Rear wheel of a tracked pool robot. The track turns it, and it turns a brush roller farther in. All x are in mm from the robot's centre plane, along the axle.

- Track: x 169 to 205; its inner face runs at radius 34. Cogs 3 high, 5.1 wide at the root and 3.4 at the tip, pitch 10.2, from x 169 to 193.8.
- Fixed bushing, acetal: x 131 to 167.5; bore 16.35 at x 165, narrowing inward by 0.7° a side.
- Roller: hexagon socket, from x 130.5 in to 112; 12.7 across flats at its mouth, narrowing inward by 0.7° a side. On the axis at its bottom is a pilot for a 4.2 mm tapping screw, to be driven from outside.
- 52 rpm, about 0.2 N m to the roller.
- Worst load: the robot lifted out with the water in it, 20 kg in all, and set down on one wheel, 200 N at x 187.
- Sandy, chlorinated water. 80,000 a year.

Wheel, axle and roller drive turn together, so I make them one acetal moulding and save two joints. Acetal runs in water without grease, but the bushing is acetal too, and the two wear each other faster than unlike plastics do. The bushing should be moulded in HDPE instead.

The rim has 22 gaps for the cogs, since 2π × 35.5 / 10.2 is about 22. Its teeth carry the band at radius 34.2 near the web. The rim is 2.2 mm thick there, with a 2.5 mm web outside and six ribs behind it.

The shaft is 16 mm at x 165 and follows the bushing's taper with 0.35 mm of play. It ends in a hexagon 12.5 mm across flats at its outer end, which tapers with the socket. A bore runs through it from outside to a 3 mm end wall, where the screw's head seats; it also keeps the shaft's wall even.

The shaft bends most at the bushing's outer end: 200 N × 19.5 mm = 3,900 N mm. With 16 mm outside and 10 mm inside, that is under 12 MPa, and acetal yields at about 60.

The part in CadQuery (millimetres):

```python
"""Rear wheel. Here z is the brief's x: it runs outward along the axle from the robot's centre plane. The program's own x and y lie across the axle."""

import math
import cadquery as cq

WALL, DRAFT, SLIGHT = 3, 1, 0.7  # wall; usual draft; draft of bores and running faces
CLEAR = 4.6
REAR = (175, 42)

TRACK_BAND = 3
CLEAT = 5
REAR_R = REAR[1] - CLEAT - TRACK_BAND
REAR_COGS = 22
COG = 3
RIM_DRAFT = 0.2  # the band's draft leaves its inner face that much larger at the wheels' webs, and the rims follow it
WHEEL_X = 170
WEB_X = (194.5, 197)
SOCKET_X = 165
ROLLER_SHAFT = 16
HEX_X = (112, 130)
HEX = 12.5


def lean(height, draft=DRAFT):
    return abs(height) * math.tan(math.radians(draft))


def turned(profile):
    """A section of (radius, height) points, revolved."""
    return cq.Workplane("XZ").polyline(profile).close().revolve(360, (0, 0, 0), (0, 1, 0))


root, tip = REAR_R - COG - 0.4, REAR_R + RIM_DRAFT
inner = REAR_R - COG - 2.6
rim_lean = lean(WEB_X[0] - WHEEL_X, 0.55)
shoulder = SOCKET_X + 3
shaft_end = HEX_X[1] + 0.5
shaft_r = ROLLER_SHAFT / 2 + lean(shoulder - SOCKET_X, SLIGHT)
hub_r = 17.9 / 2

# The flange, the rim and the shaft
wheel = turned([
    (0, WEB_X[1]),
    (tip + 0.05, WEB_X[1]),
    (tip + 0.05, WEB_X[0]),
    (root, WEB_X[0]),
    (root - rim_lean, WHEEL_X),
    (inner + rim_lean, WHEEL_X),
    (inner, WEB_X[0]),
    (hub_r, WEB_X[0]),
    (hub_r - lean(WEB_X[0] - shoulder, SLIGHT), shoulder),
    (shaft_r, shoulder),
    (shaft_r - lean(shoulder - shaft_end, SLIGHT), shaft_end),
    (0, shaft_end),
])

# The rim's teeth, with a gap for the track's cog along +x
tooth = (
    cq.Workplane("XY", origin=(0, 0, WEB_X[0]))
    .polyline([(root - 0.6, -1.9), (tip, -1), (tip, 1), (root - 0.6, 1.9)])
    .close()
    .extrude(WHEEL_X - WEB_X[0], taper=0.55)
)
for k in range(REAR_COGS):
    wheel = wheel.union(tooth.rotate((0, 0, 0), (0, 0, 1), 360 * (k + 0.5) / REAR_COGS))

# The hexagon that turns the roller
hexagon = (
    cq.Workplane("XY", origin=(0, 0, shaft_end))
    .polygon(6, 2 * HEX / math.sqrt(3))
    .extrude(HEX_X[0] - shaft_end, taper=SLIGHT)
)

# The ribs between hub and rim
ribs = (
    cq.Workplane("XY", origin=(0, 0, WEB_X[0]))
    .polarArray(18.5, 30, 360, 6)
    .rect(21.5, 1.8)
    .extrude(-12, taper=DRAFT)
)

bore = turned([
    (0, WEB_X[1] + 1),
    (4.4 + lean(WEB_X[1] - HEX_X[0], SLIGHT), WEB_X[1] + 1),
    (4.4, HEX_X[0] + WALL),
    (CLEAR / 2, HEX_X[0] + WALL),
    (CLEAR / 2, HEX_X[0] - 1),
    (0, HEX_X[0] - 1),
])

result = wheel.union(hexagon).union(ribs).cut(bore)
```
